In the oil-filled gearbox of a pipe-crawling saw, a sliding sleeve couples the feed wheel, which turns at 6 rpm, to a hub on the same 21.95 mm shaft; 200 are needed a year. Counting along the shaft from the wheel's coupling face, the hub's face lies at 45.5 mm, and both neighbours will be given teeth to match the sleeve's. An upright 8 mm pin moves the sleeve by hand lever, which locks at both ends, from 15 mm (engaged) to 21 mm (free) and comes within 15 mm of the axis; the sleeve passes up to 27 N m, must engage within a second or so and release under load, must never leave the hub, and has 22 mm of radius free at the wheel's face and 24 mm from 5 mm on.

The two ends do different work. Toward the wheel stand four narrow dogs, 16° wide and 4.5 mm high. Dogs on both sides block 32° of every 90°, and at 6 rpm that passes in 0.9 s, so the sleeve soon drops in. Their flanks slope by 18°, which lets them part under load. With 4 mm of overlap, 27 N m presses them with about 18 MPa.

Toward the hub stand four straight claws, 44° wide and 11.5 mm high. They still overlap by 5 mm when the sleeve is engaged, so they stay in mesh through the whole 6 mm.

The body is 44 mm across. Its groove is 8.3 mm wide for the pin, and its floor, at 14.5 mm radius, clears the pin by 0.5 mm. The sleeve is turned from 16MnCr5 and its teeth are milled. Then it is case hardened against knocks on the dogs, and the 22 mm bore is ground to slide freely.

The part in build123d (millimetres):

```python
"""Clutch sleeve, drawn engaged. z runs along the shaft toward the hub, and the wheel's coupling face lies at z = -100. Sleeve and hub turn freely on the shaft; the torque goes from the wheel's dogs through the sleeve to the hub."""

import math
from build123d import *

SPINDLE_U, SPINDLE_W = -108, 8
FEED_W = 56
FEED = dict(module=2.5, starts=2, teeth=18, d=49, centres=FEED_W - SPINDLE_W, length=30, width=16, rim=53, hand=-1)
LEVER_U = -82
LEVER_SWING = 11.5
CRANK_R = 15
DOGS, DOG_D, DOG_BORE = 4, 42, 32
DOG = dict(span=16, slope=18, height=4.5, room=0.5)  # wheel to sleeve: narrow, to drop in, and sloped, to let go under load
CLAW = dict(span=44, slope=0, height=11.5, room=6.5)  # sleeve to hub: they slide, and stay in mesh
SLEEVE_D, SLEEVE_L, SLEEVE_BORE, SLEEVE_GROOVE_D, SLEEVE_GROOVE_W = 44, 22.5, 22, 29, 8.3
CLUTCH_STROKE = 2 * CRANK_R * math.sin(math.radians(LEVER_SWING))
DOG_ROOT = SPINDLE_U + FEED["width"] / 2
SLEEVE_AT = DOG_ROOT + DOG["height"] + DOG["room"]
SHARP = 0


def polar(radius, angle, centre=(0, 0)):
    return centre[0] + radius * math.cos(math.radians(angle)), centre[1] + radius * math.sin(math.radians(angle))


def steps(start, *runs):
    """Corners (radius, z, chamfer) of a stepped round face. A run is (diameter, where it ends) or (diameter, end, chamfer)."""
    corners = []
    for k, (d, end, *edge) in enumerate(runs):
        sharp = [0 <= n < len(runs) and runs[n][2:] == (SHARP,) for n in (k - 1, k + 1)]
        corners += [(d / 2, z, 0 if bare else edge[0] if edge else 0.5) for z, bare in zip((start, end), sharp)]
        start = end
    return corners


def profile(outside, inside=()):
    """The half section of a turned piece as (radius, z), with its outer corners chamfered."""
    inside = list(inside)
    if not inside or inside[0][1] != outside[0][1]:
        inside.insert(0, (0, outside[0][1], 0))
    if inside[-1][1] != outside[-1][1]:
        inside.append((0, outside[-1][1], 0))
    corners, points = outside + inside[::-1], []
    corners = [c for c, before in zip(corners, corners[-1:] + corners) if c[:2] != before[:2]]
    for before, (r, z, edge), after in zip(corners[-1:] + corners, corners, corners[1:] + corners[:1]):
        a, b = Vector(before[0] - r, before[1] - z), Vector(after[0] - r, after[1] - z)
        if edge and r > 0 and abs(a.dot(b)) < 1e-9 and a.cross(b).Z < 0:
            edge = min(edge, round(0.3 * min(a.length, b.length) + 0.6 * (edge > 0.5), 1))
            points += [(r + v.X * edge / v.length, z + v.Y * edge / v.length) for v in (a, b)][:2 if edge else 1]
        else:
            points.append((r, z))
    return points


def half_section(points):
    with BuildSketch(Plane.XZ) as section:
        Polygon(*points, align=None)
    return section.sketch


def rounded(corners):
    """An outline through corners (x, y, radius)."""
    with BuildSketch() as outline:
        Polygon(*[c[:2] for c in corners], align=None)
        for x, y, radius in corners:
            if radius:
                fillet(outline.vertices().sort_by_distance((x, y, 0))[0], radius)
    face = outline.sketch.face()
    return face if face.normal_at().Z > 0 else -face


def sector(radius, start, end):
    return rounded([(0, 0, 0), *[(*polar(radius, angle), 0) for angle in (start, (start + end) / 2, end)]])


def dog_gap(kind, height):
    """The wedge between two face teeth at this height over their root: half its angle, and how far its point lies from the axis."""
    half = 180 / DOGS - kind["span"] / 2
    return half, ((kind["height"] + kind["room"]) / 2 - height) * math.tan(math.radians(kind["slope"])) / math.sin(math.radians(half))


def face_teeth(kind, root, way, first=0):
    """Cuts the gaps of a rim that stands on z = root, toward way; the first tooth lies at this angle."""
    (half, low), (_, high) = dog_gap(kind, 0), dog_gap(kind, kind["height"])
    rise = Vector(high - low, 0, way * kind["height"])
    gap = extrude(Pos(low, 0, root) * sector(DOG_D, -half, half), amount=rise.length, dir=rise.normalized(), mode=Mode.PRIVATE)
    with PolarLocations(0, DOGS, first + 180 / DOGS):
        add(gap, mode=Mode.SUBTRACT)


GROOVE_AT = LEVER_U - CLUTCH_STROKE / 2
CLAW_ROOT = SLEEVE_AT + SLEEVE_L
CLUTCH_SLEEVE = profile(steps(SLEEVE_AT - DOG["height"], (DOG_D, SLEEVE_AT), (SLEEVE_D, GROOVE_AT - SLEEVE_GROOVE_W / 2), (SLEEVE_GROOVE_D, GROOVE_AT + SLEEVE_GROOVE_W / 2, SHARP), (SLEEVE_D, CLAW_ROOT + CLAW["height"])),
                        steps(SLEEVE_AT - DOG["height"], (DOG_BORE, SLEEVE_AT), (SLEEVE_BORE, CLAW_ROOT), (DOG_BORE, CLAW_ROOT + CLAW["height"])))

with BuildPart() as sleeve:
    revolve(half_section(CLUTCH_SLEEVE), Axis.Z)
    face_teeth(DOG, SLEEVE_AT, -1)
    face_teeth(CLAW, CLAW_ROOT, 1)

result = sleeve.part
```
